At the front of a slide's moving table stands an upright plate to which tooling is bolted; this is that plate. Heights are from the base's underside, widths from the middle plane.

The table's end face is 65 wide and spans heights 45.5 to 57.5. It has M4 threads at 0 and ±26 and 4 mm pins at ±8.5, standing 5 mm out, all at height 51.5. Nothing may rise above 57.5, the work face.

Tooling fits the other side: M5 screws at ±17, heights 17, 34 and 51, and two 5 mm locating pins at ±27, height 42.5. It must lie flat. Its 6 kg act 21 mm ahead of the table's end, and the slide pushes or pulls with up to 190 N at height 42.5. A sheet guard's floor passes under the plate at −11.5.

Volume is 1,000 a year, in dry chips.

Seen from the table, the plate is a short bracket. The worst load is a 190 N pull at height 42.5. It turns the plate about its top edge, 6 mm above the screws, so together they hold 190 × 15 / 6 = 475 N. Three M4 screws do that easily.

I mill the plate from 6061 in two set-ups and anodise it. It is 9 mm thick: 4.5 mm of counterbore sinks the M4 heads below the tooling face and leaves 4.5 mm under them. The same thickness gives the M5 threads 1.8 diameters.

The outline is 65 mm wide and runs from height 1 to 57.5, level with the work face. One of the holes for the table's pins is oblong, so the pair locates without binding. The tooling pins are pressed into this plate, in holes reamed 0.02 mm under size. All pin holes are blind, 6 mm deep.

The part in CadQuery (millimetres):

```python
"""Front plate."""

import cadquery as cq

WIDTH = 65
HEIGHT = 57.5
LEAD_IN = 0.3  # chamfer at the mouths of holes
BLOCK_TOP = 45.5
TABLE_CORNER = 1
FRONT_PLATE_T = 9
FRONT_PLATE_BOTTOM = 1
FRONT_SCREW_XS, FRONT_PIN_X, FRONT_SCREW_Y = (-26, 0, 26), 8.5, (BLOCK_TOP + HEIGHT) / 2
TOOL_SCREW_X, TOOL_SCREW_YS, TOOL_PIN_X, TOOL_PIN_Y = 17, (17, 34, 51), 27, 42.5
CLEARANCE = 4.5
COUNTERBORE = 7.5
COUNTERBORE_DEPTH = 4.5
TABLE_PIN_D = 4
TOOL_TAP_D = 5
TOOL_PIN_D = 5
BOTH = (-1, 1)

PIN_DEEP = 6
PIN_TIGHT = 0.02  # reamed so much under size
PIN_OBLONG = 0.8  # the second hole of a pair is so much longer, in line with the first
PIN_SPARE = 1  # drilled so much further than it is reamed
REAM_STOCK = 0.2
SLOT_PLAY = 0.03

FRONT_CLEAR = [(x, FRONT_SCREW_Y) for x in FRONT_SCREW_XS]
FRONT_TABLE_PINS = [(i * FRONT_PIN_X, FRONT_SCREW_Y) for i in BOTH]
FRONT_TAPS = [(i * TOOL_SCREW_X, y) for y in TOOL_SCREW_YS for i in BOTH]
FRONT_TOOL_PINS = [(i * TOOL_PIN_X, TOOL_PIN_Y) for i in BOTH]

back = cq.Workplane("XY")
front = cq.Workplane("XY", origin=(0, 0, FRONT_PLATE_T))

plate = (
    cq.Workplane("XY", origin=(0, FRONT_PLATE_BOTTOM, 0))
    .box(WIDTH, HEIGHT - FRONT_PLATE_BOTTOM, FRONT_PLATE_T, centered=(True, False, False))
    .edges("|Z")
    .fillet(TABLE_CORNER)
)

# table pins, from the back; the second hole is oblong
plate = (
    plate.copyWorkplane(back)
    .pushPoints(FRONT_TABLE_PINS)
    .circle(TABLE_PIN_D / 2)
    .cutBlind(PIN_DEEP)
    .faces("<Z")
    .edges(cq.selectors.RadiusNthSelector(-1))
    .chamfer(LEAD_IN)
    .copyWorkplane(back)
    .pushPoints(FRONT_TABLE_PINS)
    .circle((TABLE_PIN_D - REAM_STOCK) / 2)
    .cutBlind(PIN_DEEP + PIN_SPARE)
    .copyWorkplane(back)
    .pushPoints(FRONT_TABLE_PINS[1:])
    .slot2D(PIN_OBLONG + TABLE_PIN_D + SLOT_PLAY, TABLE_PIN_D + SLOT_PLAY)
    .cutBlind(PIN_DEEP)
)

# screws, taps and tool pins, from the front
plate = (
    plate.copyWorkplane(front)
    .pushPoints(FRONT_CLEAR)
    .cboreHole(CLEARANCE, COUNTERBORE, COUNTERBORE_DEPTH)
    .copyWorkplane(front)
    .pushPoints(FRONT_TAPS)
    .hole(TOOL_TAP_D)
    .copyWorkplane(front)
    .pushPoints(FRONT_TOOL_PINS)
    .circle((TOOL_PIN_D - PIN_TIGHT) / 2)
    .cutBlind(-PIN_DEEP)
    .copyWorkplane(front)
    .pushPoints(FRONT_TOOL_PINS)
    .circle((TOOL_PIN_D - REAM_STOCK) / 2)
    .cutBlind(-(PIN_DEEP + PIN_SPARE))
)

# the rim and all mouths on the front
result = plate.faces(">Z").edges().chamfer(LEAD_IN)
```
